A robot's ring finger bends its middle joint by a pair of coupling bars, one along each flank, that tie the knuckle to the second bone. Each bar swings on two headed pins, 2.5 mm thick and 51.35 mm apart. When something pushes on the open fingertip, a bar can be pressed with 630 N. The neighbouring finger leaves 2.7 mm beside the flank, and the pin's head takes 0.9 mm of that. Play at the pins shows up directly as a loose fingertip. The hand is open to room air, and we need 240 bars a year.

Buckling settles this bar. At 1.5 mm thick and 3.6 mm wide it buckles at about 730 N (π² × 193,000 × 1.01 / 51.35²), above the 630 N asked. At 1 mm it would fail at some 220 N, and the gap beside the finger leaves little for more than 1.5 mm.

The bar is flat, so it is laser-cut from 301 spring steel sheet, which is hard and needs no coating indoors. The laser's holes are not round enough for a tight joint; both eyes are reamed to 2.53 mm, 0.03 mm over the pin.

The eyes are 5.1 mm across, which keeps about 1.3 mm of steel round each hole. Hollows of 3 mm radius lead from there into the narrower waist without a notch.

CAD program (build123d, mm):

```python
"""Ring curl link."""

import math
from build123d import *

FINGERS = {  # x and z of the knuckle; first and second segment
    "index": (25, 142, 48, 26), "middle": (0, 142, 50, 32), "ring": (-22.5, 135, 50, 32), "little": (-44, 125.5, 45, 22), "thumb": (0, 62, 49, 30)}
PIN = 2
CURL = 56
TIP_FLEX = 76
CRANK = 6
LINK_W = 3.6
LINK_EYE = 4.6
STOUT_T = 1.5
CURL_PIN = 2.5


def rod(d, z0, z1):
    return Solid.make_cylinder(d / 2, z1 - z0, Plane((0, 0, z0)))


def cut(*solids):
    add(solids, mode=Mode.SUBTRACT)


def belt(wheels):
    """The face inside a belt that runs anticlockwise round wheels (x, y, r). A negative r is a hollow, 0 a corner."""
    runs = []
    for (ax, ay, ar), (bx, by, br) in zip(wheels, [*wheels[1:], wheels[0]]):
        way = math.atan2(by - ay, bx - ax) + math.asin((ar - br) / math.hypot(bx - ax, by - ay))
        out = Vector(math.sin(way), -math.cos(way))
        runs.append((Vector(ax, ay) + out * ar, Vector(bx, by) + out * br))
    edges = []
    for (a, b), (c, _) in zip(runs, [*runs[1:], runs[0]]):
        edges += [Edge.make_line(a, b), *([Edge.make_tangent_arc(b, b - a, c)] if (c - b).length > 1e-6 else [])]
    return Face(Wire(edges))


EYE_PLAY = 0.03


def swung(point, angle):
    return tuple(Vector(*point).rotate(Axis.Z, angle))[:2]


def palm_crank(flex):
    """A link's pin on the palm side of the segment that it turns."""
    return swung((-CRANK, 0), -flex / 2)


def back_crank(flex, next_flex):
    """Its other pin, behind the joint before; the two chords are equal."""
    return swung((CRANK * math.sin(math.radians(next_flex / 2)) / math.sin(math.radians(flex / 2)), 0), flex / 2)


KNUCKLE_PIN = back_crank(CURL, TIP_FLEX)
MIDDLE_PIN = palm_crank(TIP_FLEX)


def link_wheels(length, pin=PIN):
    waist, eye = LINK_W / 2 + 3, (LINK_EYE + pin - PIN) / 2
    return [(0, 0, eye), (3.2, -waist, -3), (length - 3.2, -waist, -3), (length, 0, eye), (length - 3.2, waist, -3), (3.2, waist, -3)]


def flat_link(wheels, length, thick, pin):
    """A flat bar with two eyes, from the origin along x."""
    with BuildPart() as part:
        extrude(belt(wheels), thick, dir=(0, 0, 1))
        with Locations((0, 0), (length, 0)):
            cut(rod(pin + EYE_PLAY, 0, thick))
    return part.part


def long_link_length(finger):
    return math.dist(KNUCKLE_PIN, (MIDDLE_PIN[0], FINGERS[finger][2] + MIDDLE_PIN[1]))


length = long_link_length("ring")
thick = STOUT_T
pin = CURL_PIN

result = flat_link(link_wheels(length, pin), length, thick, pin)
```
